- Carries earth or supply current from a server's receptacle to a drive's circuit board, and must touch before the shorter contacts.
- Datum: the front top edge of the plug's plastic tongue; x backward, heights upward.
- The receptacle's springs wipe the top of the tongue, height 0. The tip belongs 0.3 mm behind the front edge; the short contacts start at 0.8.
- Neighbours sit at 1.27 mm pitch.
- The tongue is 1.23 mm thick and 4.55 mm long. Plastic is moulded round the contact as far back as x 6.6.
- The board's underside is at height 0.9, with solder pads reaching x 8.4.
- Up to 0.5 A; repeated hot plugging.
- 11 a drive: 22,000,000 a year.

Wiping surface and solder pad differ by 0.9 mm in height, so the contact is a flat blade with one step. It is stamped from 0.25 mm brass C260, plated in the strip, with gold on the blade for repeated plugging.

The blade is 0.85 mm wide, which leaves 0.42 mm to its neighbour. It lies flush with the top of the tongue. The tip starts at 0.3 mm and is narrowed to 0.6 mm.

Behind the blade it narrows to 0.6 mm again and steps up. Both bends have a 0.2 mm inside radius with 0.25 mm of flat between them, one thickness, which half-hard strip takes without cracking. The tail's top meets the board at 0.9 and ends at x 8.4, with 1.8 mm free of the plastic for solder.

At 0.5 A its roughly 3 mΩ gives off less than 1 mW.

The part in CadQuery (millimetres):

```python
"""Long contact."""

import cadquery as cq

HEIGHT = 14.8
BOARD_Z = HEIGHT - 2
TONGUE_Z = HEIGHT - 2.9
TONGUE_T = 1.23
RISE = BOARD_Z - TONGUE_Z
CONTACT_T, CONTACT_R, JOG_X, TAIL_X = 0.25, 0.2, 4.62, 8.4
BLADE_W, REAR_W, TAIL_W, LONG_X, SHORT_X = 0.85, 0.5, 0.6, 0.3, 0.8


def contact_plan(tip, width, end):
    """A blade with a narrow tip and tail."""
    narrow = min(width - 0.1, TAIL_W)
    side = [(tip, narrow), (tip + 0.5, narrow), (tip + 0.7, width), (JOG_X - 0.4, width), (JOG_X - 0.2, narrow), (end, narrow)]
    return [(x, -w / 2) for x, w in side] + [(x, w / 2) for x, w in reversed(side)]


def make_contact(tip, width, face):
    """The blade, whose top is at face, steps up to a solder tail under the board."""
    leg = JOG_X + CONTACT_R
    leg_end = leg + CONTACT_T
    tail = leg_end + CONTACT_R
    low, high = face + CONTACT_R, RISE - CONTACT_T - CONTACT_R
    plan = cq.Workplane("XY").polyline(contact_plan(tip, width, TAIL_X)).close().extrude(3, both=True)
    return (
        cq.Workplane("XZ")
        .moveTo(0, face - CONTACT_T)
        .lineTo(JOG_X, face - CONTACT_T)
        .tangentArcPoint((leg_end, low), relative=False)
        .lineTo(leg_end, high)
        .tangentArcPoint((tail, RISE - CONTACT_T), relative=False)
        .lineTo(TAIL_X, RISE - CONTACT_T)
        .lineTo(TAIL_X, RISE)
        .lineTo(tail, RISE)
        .tangentArcPoint((leg, high), relative=False)
        .lineTo(leg, low)
        .tangentArcPoint((JOG_X, face), relative=False)
        .lineTo(0, face)
        .close()
        .extrude(1, both=True)
        .intersect(plan)
    )


CONTACTS = {"Long contact": (LONG_X, BLADE_W, 0), "Short contact": (SHORT_X, BLADE_W, 0),
            "Long rear contact": (LONG_X, REAR_W, CONTACT_T - TONGUE_T), "Short rear contact": (SHORT_X, REAR_W, CONTACT_T - TONGUE_T)}

result = make_contact(*CONTACTS["Long contact"])
```
